- Stands between a levelling plate and the fixed lower slide of a motorised cross table.
- Datum: the table's centre. Four M6 threads in the slide lie on a 50 mm square. Their screws come up through the levelling plate.
- The slide is 188 mm square.
- A moving motor mount hangs 3 mm below the slide's underside, more than 100 mm left of centre. Screw heads stand 7.6 mm above the levelling plate nearby. Motor and heads must not meet.
- Load: up to 10 kg, its centre moving 52 mm forward and back and about 30 mm to either side.
- The table's height is part of the optical set-up, so the part must not settle.
- Clean room; 30 a year.

The motor and the screw heads set the height: even with one straight over the other, 3 + 7.6 = 10.6 mm would let them pass. I make the block 12.5 mm thick, leaving at least 1.9 mm between them wherever the motor stands.

In plan it is 94 × 170 mm. The long side runs forward and back, the way the load travels. With the load 52 mm off centre it still falls well within the 85 mm half-length, so the slide can't rock. The 47 mm half-width covers the 30 mm sideways and stays far from the moving motor.

Solid 6061 aluminium doesn't settle under 100 N. Both large faces are milled parallel, so the riser adds no tilt of its own. Four plain 6.6 mm holes let the M6 screws pass and clamp the whole stack. Threads here would only hold the joint apart.

The part in CadQuery (millimetres):

```python
"""Table riser. x = y = 0 is the table's centre, with y to the back; z = 0 lies 32 mm below the riser's underside."""

import cadquery as cq

SIDES = (-1, 1)
CLEARANCE = {1.6: 1.8, 2: 2.4, 2.5: 2.9, 3: 3.4, 4: 4.5, 5: 5.5, 6: 6.6, 8: 9}


def corners(x, y):
    return [(i * x, j * y) for i in SIDES for j in SIDES]


LEVEL_TOP = 32
RISER_W, RISER_L, RISER_TOP = 94, 170, 44.5
TABLE_HOLES = corners(25, 25)

riser = (
    cq.Workplane("XY", origin=(0, 0, LEVEL_TOP))
    .box(RISER_W, RISER_L, RISER_TOP - LEVEL_TOP, centered=(True, True, False))
    .edges("|Z")
    .fillet(1)
    .faces(">Z")
    .workplane(origin=(0, 0, RISER_TOP))
    .pushPoints(TABLE_HOLES)
    .hole(CLEARANCE[6])
)

result = riser
```
